At each end of a robot's battery bay an upright wall stops two batteries, 42 kg together, from sliding on 45 degree slopes; it stands on the bay's floor between aluminium hull sides 392 mm apart and must end below the batteries' top at 192 mm. With heights from that floor and widths from the middle, rubber pads 260 mm long bear on it from 8 to 28 mm, and 16 mm square clamp posts are welded to it at ±87.5, from 155 mm up. Past the front wall run 8 mm battery leads at ±36, height 180, and 6 mm gas hoses at ±125, height 168. Between the walls lies a cable duct on each side, 18 mm deep with its tape and 80 mm high, centred at 74, whose cables run on past both. The rear wall also needs a screwdriver's way through at the middle, height 63. Yearly need: 40.

On the steepest slope the batteries push with 42 x 9.81 x 0.707 = 290 N, say 580 N over bumps, and low down, where the pads are. A 4 mm sheet welded along the floor and both sides takes that easily. It is laser-cut from aluminium 5052-H32, which welds to the hull.

The wall is 186 mm high, 6 mm below the batteries' top. Two windows of 126 x 100 mm save mass. They start at 30 mm, just above the pads, and end at 130 mm, so the clamp posts have whole metal behind them.

The leads get a notch 110 mm wide and 24 mm deep in the top edge. Notches 19 x 82 mm at the sides pass the ducts' cables, and 12 mm holes the hoses. A 22 mm hole in the web between the windows lets the screwdriver through. Only the rear wall needs it, and only the front one the openings for leads and hoses, but one shape for both ends saves a second part.

CAD program (FreeCAD, mm):

```python
"""Bulkhead, drawn lying flat: X from the middle, Y up from the bay's floor. The constants' heights count from the ground, with the bay's floor at BAY_Z."""

import FreeCAD as App
import Part
from FreeCAD import Vector

SIDES = (-1, 1)  # right, left
HULL_HALF = 200
WALL = 4
INSIDE = HULL_HALF - WALL
BELLY_Z = 164
DECK_IN = BELLY_Z + WALL
RELEASE_AT = (0, 235)
BATTERY = (278, 175, 190)
BAY_Z = DECK_IN + WALL
MAT = (40, 340, 2)
BATTERY_Y, BATTERY_Z = BATTERY[1] / 2, BAY_Z + MAT[2]
BATTERY_TOP = BATTERY_Z + BATTERY[2]
BULKHEAD_TOP, POLE_NOTCH = BATTERY_TOP - 6, (110, 24)
GAS_Y = 125
GAS_Z = BATTERY_Z + 166
GAS_HOLE = 12
DUCT = (280, 17, 80)
DUCT_TAPE = (12, 1)
DUCT_Z = 246


def rounded_block(x, y, width, height, radius):
    """A block as thick as the wall, centred on x and y, with its upright edges rounded."""
    block = Part.makeBox(width, height, WALL, Vector(x - width / 2, y - height / 2, 0))
    upright = [e for e in block.Edges if e.BoundBox.ZLength > WALL / 2]
    return block.makeFillet(radius, upright)


high = BULKHEAD_TOP - BAY_Z
wall = Part.makeBox(2 * INSIDE, high, WALL, Vector(-INSIDE, 0, 0))

cuts = [rounded_block(0, high, POLE_NOTCH[0], 2 * POLE_NOTCH[1], 10)]
for s in SIDES:
    cuts.append(rounded_block(s * INSIDE, DUCT_Z - BAY_Z, 2 * (DUCT[1] + DUCT_TAPE[1] + 1), DUCT[2] + 2, 2))
    cuts.append(rounded_block(s * BATTERY_Y, 80, 126, 100, 20))
    cuts.append(Part.makeCylinder(GAS_HOLE / 2, WALL, Vector(s * GAS_Y, GAS_Z - BAY_Z, 0)))
cuts.append(Part.makeCylinder(11, WALL, Vector(0, RELEASE_AT[1] - BAY_Z, 0)))  # way for the screwdriver

for c in cuts:
    wall = wall.cut(c)

result = wall
Part.show(result)
```
